- Foot of a pneumatic bench press. It stands on a dry indoor bench and ties the column, behind the ram, to the rail that carries the work.
- Datum: ram axis; x toward the operator, y to the right, in mm.
- Column: three plates, 84 wide together, x -103 to -50. M6 threads, 17.5 deep, open downward at (-95.5, ±35.5), (-57.5, ±35.5) and (-56.5, ±22.5). Two 6 mm dowels stand 8 out at (-76.5, ±35.5).
- Rail: flat foot, 29.8 wide, x -47 to 152.5. M4 screws at x -39, 41 and 121, y 0, reach 9.9 below it.
- The work table on the rail comes out to x 145 and y ±89.5; hands lean on its edges.
- Load: 2,493 N down at the axis, returned by the column.
- Column and rail need one common plane.
- Room: 270 wide, x -187 to 190. At most 9 kg.
- 500 a year.

The base has to carry 2,493 N from the rail back to the column, and stay put when someone leans on the table.

- **Material and process:** S235 plate, sawn, ground flat, milled and chromed. Grinding gives column and rail their common plane.
- **Thickness, 16:** at the column's front screws the moment is 2,493 × 57 = 142 N m. If only a strip 84 wide works, about 1,950 mm³ of section modulus is left between the counterbores: 73 MPa, against a yield of 235.
- **Outline, 260 × 218:** it reaches 8.5 past the drawn-out table in front and 19.5 at each side, so a hand on the table's edge presses inside the foot. The plate weighs about 7 kg.
- **Column screws:** they come from below, in counterbores 6.5 deep, so that the underside stays flat. 9.5 of steel is left under each head.
- **Dowel holes:** reamed to 6.02 and 9 deep, so the 6 mm dowels slip in and still place the column. They are plugged for chroming, as the largest dowel, 6.012, leaves only 0.008 to spare.
- **Rail:** three M4 threads go right through.

CAD program (FreeCAD, mm):

```python
"""Base plate."""

import math
import FreeCAD as App
import Part
from FreeCAD import Vector

CLEAR = {3: 3.4, 4: 4.5, 5: 5.5, 6: 6.6, 8: 9}  # ISO 273 medium
COUNTERBORE = {4: (7.5, 4.4), 5: (9.5, 5.5), 6: (10.5, 6.5), 8: (14, 9)}  # diameter, depth
DOWEL_DEPTH = 9
DOWEL_SLIP = 6.02
DRILL_POINT = 118
REAM_STOCK = 0.2
REAM_RUN_OUT = 1
BASE_L, BASE_W, BASE_T, BASE_REAR, BASE_CHAMFER = 260, 218, 16, -106.5, 1.5
COLUMN_FRONT = -50
COLUMN_DEPTH = 53
COLUMN_W = 84
PLATE_T = 13
SIDE_X, SIDE_Y, FRONT_X = COLUMN_FRONT - COLUMN_DEPTH / 2, (COLUMN_W - PLATE_T) / 2, COLUMN_FRONT - PLATE_T / 2
EDGE = 0.5  # edge break
SIDE_SCREW_X = 19
FRONT_SCREW_Y = 22.5
DOWEL_X = (0, -9.5)  # dowels at the foot and the top of a column side plate, from its middle; they differ so that it goes in one way up only, and the base has just the first
COLUMN_SCREWS = [(SIDE_X + i * SIDE_SCREW_X, j * SIDE_Y) for i in (-1, 1) for j in (-1, 1)] + [(FRONT_X, j * FRONT_SCREW_Y) for j in (-1, 1)]
BASE_DOWELS = [(SIDE_X + DOWEL_X[0], j * SIDE_Y) for j in (-1, 1)]
RAIL_SCREW_X = (-39, 41, 121)
PZ = Vector(0, 0, 1)
NZ = Vector(0, 0, -1)


def half_section(*points):
    """The half section of a round part, from (diameter, z) corners."""
    corners = [Vector(d / 2, 0, z) for d, z in points]
    return Part.Face(Part.makePolygon(corners + corners[:1]))


def drill(places, d, depth):
    """Flat-bottomed or through holes, down from each place."""
    return [Part.makeCylinder(d / 2, depth, p, NZ) for p in places]


def blind_hole(places, d, depth, pilot=None, run_out=0):
    """Holes of d that end in the drill's point, or in that of a deeper pilot hole."""
    end = -depth - run_out
    point = (pilot or d) / 2 / math.tan(math.radians(DRILL_POINT / 2))
    step = [(pilot, -depth), (pilot, end)] if pilot else []
    section = half_section((0, 0), (d, 0), (d, -depth), *step, (0, end - point))
    tool = section.revolve(Vector(0, 0, 0), PZ, 360)
    return [tool.translated(p) for p in places]


def ream_for_dowel(places, d, depth=DOWEL_DEPTH):
    return blind_hole(places, d, depth, round(d) - REAM_STOCK, REAM_RUN_OUT)


def counterbore(places, d, depth):
    """Screw holes up from each place, with the head's recess at the bottom."""
    head_d, head_depth = COUNTERBORE[d]
    return [
        Part.makeCylinder(CLEAR[d] / 2, depth, p).fuse(Part.makeCylinder(head_d / 2, head_depth, p))
        for p in places
    ]


base = Part.makeBox(BASE_L, BASE_W, BASE_T, Vector(BASE_REAR, -BASE_W / 2, 0))
base = base.makeChamfer(BASE_CHAMFER, [e for e in base.Edges if e.BoundBox.ZLength > BASE_T / 2])
base = base.makeChamfer(BASE_CHAMFER, [e for e in base.Edges if e.CenterOfMass.z > BASE_T - 0.01])
base = base.makeChamfer(EDGE, [e for e in base.Edges if e.CenterOfMass.z < 0.01])

holes = counterbore([Vector(x, y, 0) for x, y in COLUMN_SCREWS], 6, BASE_T)
holes += ream_for_dowel([Vector(x, y, BASE_T) for x, y in BASE_DOWELS], DOWEL_SLIP)
holes += drill([Vector(x, 0, BASE_T) for x in RAIL_SCREW_X], 4, BASE_T)  # M4 through

result = base.cut(holes)
Part.show(result)
```
